Please design the floor plate of a guide robot's chassis; 3,000 a year, indoors. Datum: robot's centre, y rearward, z up from the plate's underside.

- A rocking wheel frame hangs on bearings at x ±109.6, y −60, z −20. Their sleeves seat at x ±117 on M6 screws; 200 N each in bumps.
- The frame's arms (x ±107 to ±112) stop against plate edges at y −96 and −20. Its web lies at plate height ahead of y −102. Axle ends reach in to x ±95, within 15 of y 0, and rise into the plate.
- Wheels: x ±128 to ±172, y ±70.
- Screws: caster M5 (±27.5, 132 ±22); posts M6 (±96, ±85); skirt M4 (±134, ±108); battery M4 (±45, ±80); fuse M4 (72, 44).
- Boards: M3, x −74, 0, 74, each ±31; y ±60.
- Buffer stems 5 mm (±109.6, −85); grommets 20 mm (±75, −80), (75, 80); sockets 22 × 9 (±88, 114).
- Shell radius 198 inside, at the plate's height.

Everything hangs from this plate, so the pivots should be part of it. I cut it from 3.04 mm DC01 by laser and bend two 24 mm wide ears down, which saves a weldment; then it is zinc plated.

In a bump an ear sees 200 N × 8.9 mm = 1.8 N m. Beside its 8.75 mm nut hole 15.25 mm of width is left, so the stress is about 75 MPa, roughly half of what DC01 bears before it yields. Reliefs 4 mm wide on each side keep the bends clean.

The outline is a disc of 188 mm radius, cut back to x ±120 for the wheels and to x ±92 round the axle ends. The front is cut away at y −96, which clears the web by 6 mm and makes one stop; the axle bays' edges at y −20 make the other. Two horns remain in front for the skirt's screws. Clinch nuts take the caster, skirt, battery, fuse and pivot screws, so each is driven from one side.

The part in build123d (millimetres):

```python
"""Lower plate. Its two ears carry the rocker's pivot."""

from build123d import *

SIDES = (-1, 1)
STANDING = (Align.CENTER, Align.CENTER, Align.MIN)
CLEAR = {3: 3.4, 4: 4.5, 5: 5.5, 6: 6.6}  # ISO 273, medium
CLINCH = {4: (5.4, 7.9, 2), 5: (6.4, 8.7, 2), 6: (8.75, 11.05, 4.08)}  # hole, body, height
STANDOFF_D = 4.2


def grid(x, y, about=(0, 0)):
    return [(about[0] + i * x, about[1] + k * y) for i in SIDES for k in SIDES]


TOWERS = grid(134, 108)
CASTER_Y = 132
CASTER_HOLES = grid(27.5, 22)
ROCKER_T = 4.76
ROCKER_X = 112
PIVOT_Y = -60
PIVOT_Z = 64
BUFFER_Y = -85
BUFFER_HOLE = 5
PLATE = 3.04
PLATE_R = 3.2
LOWER_Z = 84
LOWER_R = 188
EAR_X, EAR_W, WHEEL_NOTCH_Y, BAY_X, BAY_Y, NOSE_CUT_Y = 120, 24, 74, 92, 20, -96
POSTS = grid(96, 85)
GROMMETS, GROMMET_D = [(-75, -80), (75, -80), (75, 80)], 20
FUSE_AT = (85, 44)
FUSE_EAR = 13
SOCKET_BODY = (22, 9)
SKIRT_SOCKETS = [(s * 88, 114) for s in SIDES]
CRADLE_SCREWS = grid(45, 80)
BASE_BOARD_HOLES = grid(31, 60)
POWER_X = 74
DRIVER_X = 0
NAVIGATION_X = -74


def nearest(shapes, point):
    return shapes.sort_by_distance(Vector(point))[0]


def seat(point, way):
    """The place of a screw, nut or boss whose z points that way."""
    return Location(Plane(origin=point, z_dir=way))


def panel(wide, high, corner, at=(0, 0)):
    with BuildSketch() as outline:
        with Locations(at):
            RectangleRounded(wide, high, corner)
    return outline.sketch


def bent_strip(line, thick, radius):
    """The section of a bent sheet. One face follows the square corners of line; the metal lies to its left."""
    line = [Vector(p) for p in line]
    ways = [(b - a).normalized() for a, b in zip(line, line[1:])]
    left = [Vector(-w.Y, w.X) * thick for w in ways]
    other = [line[0] + left[0], *(p + a + b for p, a, b in zip(line[1:], left, left[1:])), line[-1] + left[-1]]
    with BuildSketch() as strip:
        Polygon(*line, *other[::-1], align=None)
        for p, q, a, b in zip(line[1:], other[1:], ways, ways[1:]):
            inside, outside = (q, p) if a.cross(b).Z > 0 else (p, q)
            fillet(nearest(strip.vertices(), inside), radius)
            fillet(nearest(strip.vertices(), outside), radius + thick)
    return strip.sketch


FRONT_CASTER_HOLES, REAR_CASTER_HOLES = ([(x, y + s * CASTER_Y) for x, y in CASTER_HOLES] for s in SIDES)
BASE_STANDOFFS = [(middle + x, y) for middle in (POWER_X, DRIVER_X, NAVIGATION_X) for x, y in BASE_BOARD_HOLES]
FUSE_SCREW = (FUSE_AT[0] - FUSE_EAR, FUSE_AT[1])
EAR_IN = EAR_X - PLATE
ARM_X = ROCKER_X - ROCKER_T / 2
BUFFERS = [(s * ARM_X, BUFFER_Y) for s in SIDES]


def socket_hole(body=SOCKET_BODY):
    return panel(body[0] + 0.2, body[1] + 0.2, 0.4)


pivot_z, relief_x = PIVOT_Z - LOWER_Z, EAR_IN - PLATE_R - 2
relief_front, relief_rear = (PIVOT_Y + s * (EAR_W / 2 + 4) for s in SIDES)
with BuildSketch() as outline:
    Circle(LOWER_R)
    notch = [(200, WHEEL_NOTCH_Y), (EAR_X, WHEEL_NOTCH_Y), (EAR_X, BAY_Y), (BAY_X, BAY_Y), (BAY_X, -BAY_Y), (EAR_X, -BAY_Y),
             (EAR_X, relief_rear), (relief_x, relief_rear), (relief_x, relief_front), (200, relief_front)]
    for s in SIDES:
        Polygon(*[(s * x, y) for x, y in notch[::s]], align=None, mode=Mode.SUBTRACT)
    with Locations((0, NOSE_CUT_Y - 50)):
        Rectangle(2 * EAR_X, 100, mode=Mode.SUBTRACT)
    fillet([v for v in outline.vertices() if abs(v.Y) > 1], 3)
    with Locations(*SKIRT_SOCKETS):
        add(socket_hole(), mode=Mode.SUBTRACT)
with BuildPart() as lower:
    extrude(outline.sketch, amount=PLATE)
    with BuildSketch(Plane.XZ.offset(-PIVOT_Y)):
        add(bent_strip([(-EAR_IN, pivot_z - EAR_W / 2), (-EAR_IN, 0), (EAR_IN, 0), (EAR_IN, pivot_z - EAR_W / 2)], PLATE, PLATE_R))
    extrude(amount=EAR_W / 2, both=True)
    fillet(lower.edges().filter_by(Axis.X).group_by(Axis.Z)[0], 6)
    with Locations(seat((0, PIVOT_Y, pivot_z), (1, 0, 0))):
        Cylinder(CLINCH[6][0] / 2, 2 * EAR_X, mode=Mode.SUBTRACT)
    for d, spots in ((CLINCH[5][0], REAR_CASTER_HOLES), (CLINCH[4][0], [*TOWERS, *CRADLE_SCREWS, FUSE_SCREW]), (CLEAR[6], POSTS), (STANDOFF_D, BASE_STANDOFFS), (GROMMET_D, GROMMETS), (BUFFER_HOLE, BUFFERS)):
        with Locations(*spots):
            Cylinder(d / 2, PLATE, align=STANDING, mode=Mode.SUBTRACT)

result = lower.part
```
